- Fixed to the right front of a lifting table: carries one end of a roller, snaps the table shut, and gives a finger hold.
- Datum: table hinge (forward, up); x is the distance from the machine's middle, mm.
- Table: upright face at 169 forward; M4 screws at x 200 and 217.5, 15 up. A flange above it, underside at 22.5, reaches 175 forward. From the face's foot the table's sheet runs back, underside at 6.5.
- Roller: 19 across, axis (187, 15.5); its nylon bearing starts at x 204.5, bore 8.3, 16 deep.
- Fixed sleeve to snap on: 12 across, axis (166, -10.5), x 229.5 to 234.5. A wall stands at x 235.
- Film runs out to x 225, between sleeve and roller; at 171.5 forward it is 1 up, and it climbs at 16°.
- Up to 10 N on the bearing. The snap holds against 10 N of film pull and yields to a hand.
- Damp; 2,000 a year.

One piece has to be bearing pin, spring clip and handle, which suits moulded acetal: it springs back, and it runs well against nylon. All the main shapes point along the roller, so the mould opens that way, with a slide for the back and the screw holes.

A 2.5 mm plate lies on the table's face. From it an ear carries a pin 12 mm long, tapering from 8 to 7.76 mm for draft and cored so that it does not sink.

The clip is a C, 3.5 mm wide, whose 10.2 mm mouth must spread over the 12 mm sleeve, so each jaw holds by 0.9 mm. The sleeve lies 10.5 mm below the hinge, so the clip arrives at 3.6° to the vertical; I turn the mouth by that angle, or one jaw would hold less than the other.

A bar only 2 to 3 mm thick joins clip and plate, high enough for the film's edge to pass below. The top runs on to a finger hook. A rib below the outer nut and a shoulder above it keep it from turning.

The part in FreeCAD (millimetres):

```python
"""Right catch."""

import FreeCAD as App
import Part
from FreeCAD import Vector
from math import atan2, degrees, radians, sin, sqrt, tan

T = 1  # sheet; it is bent at an inside radius of T
M4 = 4.5
FEED_AXIS = (329, 96)
SHAFT_D = 8
SMALL_D = 19
EXIT_L = 401
SMALL_CAP = (SMALL_D, 4)
CAP_SPIGOT = 12
EXIT_END = EXIT_L / 2 + SMALL_CAP[1] + 0.5
SLEEVE_D = 12
TABLE_PIVOT = (163, 106.5)
TABLE_FRONT = 167
TABLE_TOP = 7.5
LIP_HALF = 223
LIP_TOP = 23.5
LIP_FACE = TABLE_FRONT + 2 * T
LIP_SCREWS, LIP_SCREW_Z = (200, 217.5), 15
EXIT_AXIS, EAR_D = (187, 15.5), 17
CATCH_WALL, CATCH_NOSE, DRAFT = 2.5, 187, 0.6
BAR_TOP, CLIP_X, CLIP_W, CLIP_WALL, CLIP_BARB = 5.5, 230.5, 3.5, 2.8, 0.9
CATCH_ROD = (FEED_AXIS[0] - TABLE_PIVOT[0], FEED_AXIS[1] - TABLE_PIVOT[1])
CLIP_TURN = degrees(atan2(CATCH_ROD[1], CATCH_ROD[0]))  # the clip's mouth lies along the table's swing, so that both jaws hold by the whole barb
PARTING = (EXIT_END, 0, 0)


def polygon(points):
    """A flat face through points."""
    return Part.Face(Part.makePolygon(points + points[:1]))


def rounded(*corners):
    """An outline through corners (u, v) or (u, v, radius)."""
    points = [Vector(c[0], c[1], 0) for c in corners]
    turns = []
    for i, c in enumerate(corners):
        p = points[i]
        if len(c) == 3:
            before = (points[i - 1] - p).normalize()
            after = (points[(i + 1) % len(points)] - p).normalize()
            half = before.getAngle(after) / 2
            reach = c[2] / tan(half)
            middle = p + (before + after).normalize() * (c[2] / sin(half) - c[2])
            start, end = p + before * reach, p + after * reach
            turns.append((start, Part.Arc(start, middle, end), end))
        else:
            turns.append((p, None, p))
    edges = []
    for i, (start, arc, end) in enumerate(turns):
        edges.append(Part.LineSegment(turns[i - 1][2], start).toShape())
        if arc:
            edges.append(arc.toShape())
    return Part.Wire(edges)


def drafted(start, length, origin=PARTING):
    """A piece that runs from its outline along x and narrows by the draft."""
    end = start.makeOffset2D(-abs(length) * tan(radians(DRAFT)), 2).Wires[0]
    piece = Part.makeLoft([start, end.translated(Vector(0, 0, length))], True)
    piece.Placement = App.Placement(Vector(*origin), App.Rotation(Vector(1, 1, 1), 120))
    return piece


def behind_lip():
    """The room behind the left catch's plate and over its bar."""
    outline = [(LIP_FACE, BAR_TOP), (LIP_FACE, LIP_TOP + 3), (LIP_FACE - 60, LIP_TOP + 3), (LIP_FACE - 60, BAR_TOP - 1)]
    return polygon([Vector(EXIT_END - 35, y, z) for y, z in outline]).extrude(Vector(70, 0, 0))


def film_way():
    """The room under the left catch's bar, through which the film's edge runs."""
    outline = [(EXIT_END, BAR_TOP - 2), (CLIP_X, BAR_TOP - 3.1), (CLIP_X, -300), (EXIT_END, -300)]
    return polygon([Vector(x, -400, z) for x, z in outline]).extrude(Vector(0, 800, 0))


def make_catch():
    """The left catch: a plate on the table's lip, a finger hook, an ear with the exit roller's pin, and a bar to a clip that snaps over the catch sleeve."""
    w, top, back, face = CATCH_WALL, LIP_TOP - T - 0.2, LIP_FACE - 1, LIP_FACE + CATCH_WALL
    under, over, mouth = LIP_SCREW_Z - 3.55, LIP_SCREW_Z + 3.55, SLEEVE_D / 2 - CLIP_BARB
    ear = 3
    relief = [(LIP_FACE + 0.6, top), (back, top - 1.6)]  # clears the bend of the lip
    nut_trap = [(face, under - 3, 1), (face + 3, under - 1.5), (face + 3, under), (face, under), (face, over), (face + 3, over), (face + 4, top - w)]

    # hook and bar are one piece; past the hook's end only the bar goes on
    bar_end = CLIP_X + CLIP_W + 0.3
    bar_back = CATCH_ROD[0] - 2
    hook = drafted(
        rounded(
            *relief, (bar_back, BAR_TOP + 0.8), (bar_back, BAR_TOP - 3.6), (face, BAR_TOP - 3.6), *nut_trap,
            (CATCH_NOSE - w, top - w, 2), (CATCH_NOSE - w, top - 7), (CATCH_NOSE, top - 7), (CATCH_NOSE, top, 4.5),
        ),
        bar_end - EXIT_END,
    )
    over_bar = [(x, BAR_TOP + 0.8 - (x - EXIT_END) * tan(radians(DRAFT))) for x in (LIP_HALF, bar_end + 5)]
    over_bar += [(bar_end + 5, LIP_TOP + 5), (LIP_HALF, LIP_TOP + 5)]
    hook = hook.cut(polygon([Vector(x, 150, z) for x, z in over_bar]).extrude(Vector(0, 50, 0)))

    stem = BAR_TOP - 2 - CATCH_ROD[1]
    clip_r = SLEEVE_D / 2 + CLIP_WALL
    shoulder = sqrt(clip_r**2 - 1.5**2)
    right, left = Vector(1.5, shoulder, 0), Vector(-1.5, shoulder, 0)
    stem_right, stem_left = Vector(1.5, stem, 0), Vector(-1.5, stem, 0)
    clip_face = Part.Face(
        Part.Wire(
            [
                Part.Arc(left, Vector(0, -clip_r, 0), right).toShape(),
                Part.LineSegment(right, stem_right).toShape(),
                Part.LineSegment(stem_right, stem_left).toShape(),
                Part.LineSegment(stem_left, left).toShape(),
            ]
        )
    )
    sleeve = Part.Face(Part.Wire(Part.makeCircle(SLEEVE_D / 2 + 0.1)))
    sleeve.rotate(Vector(0, 0, 0), Vector(0, 0, 1), -90)  # the circle's seam lies in the mouth
    jaws = polygon(
        [Vector(x, y, 0) for x, y in [(-mouth, 0), (-mouth, -4), (-mouth - 3, -10), (mouth + 3, -10), (mouth, -4), (mouth, 0)]]
    )
    jaws.rotate(Vector(0, 0, 0), Vector(0, 0, 1), CLIP_TURN)
    clip_outline = clip_face.cut(sleeve).cut(jaws).Faces[0].OuterWire
    clip = drafted(clip_outline, CLIP_W, (CLIP_X, *CATCH_ROD))

    plate = drafted(
        rounded(*relief, (back, TABLE_TOP + 1), (face, TABLE_TOP + 1), (face, top)),
        -(EXIT_END - LIP_SCREWS[0] + 6),
    )
    along = Vector(1, 0, 0)
    ear_disc = Part.makeCylinder(EAR_D / 2, ear, Vector(EXIT_END, *EXIT_AXIS), along)

    pin_end = Vector(EXIT_END - CAP_SPIGOT, *EXIT_AXIS)
    pin = Part.makeCone(SHAFT_D / 2 - 0.12, SHAFT_D / 2, CAP_SPIGOT, pin_end, along)
    bore = Part.makeCone(2.2, 2, CAP_SPIGOT, pin_end, along)

    screws = [
        Part.makeCylinder(M4 / 2, 2 * (w + 0.5), Vector(x, LIP_FACE - w - 0.5, LIP_SCREW_Z), Vector(0, 1, 0))
        for x in LIP_SCREWS
    ]

    catch = hook.fuse(clip).fuse(plate).fuse(ear_disc).fuse(pin)
    for tool in [bore, behind_lip(), film_way(), *screws]:
        catch = catch.cut(tool)
    return catch.removeSplitter()


result = make_catch().mirror(Vector(0, 0, 0), Vector(1, 0, 0))
Part.show(result)
```
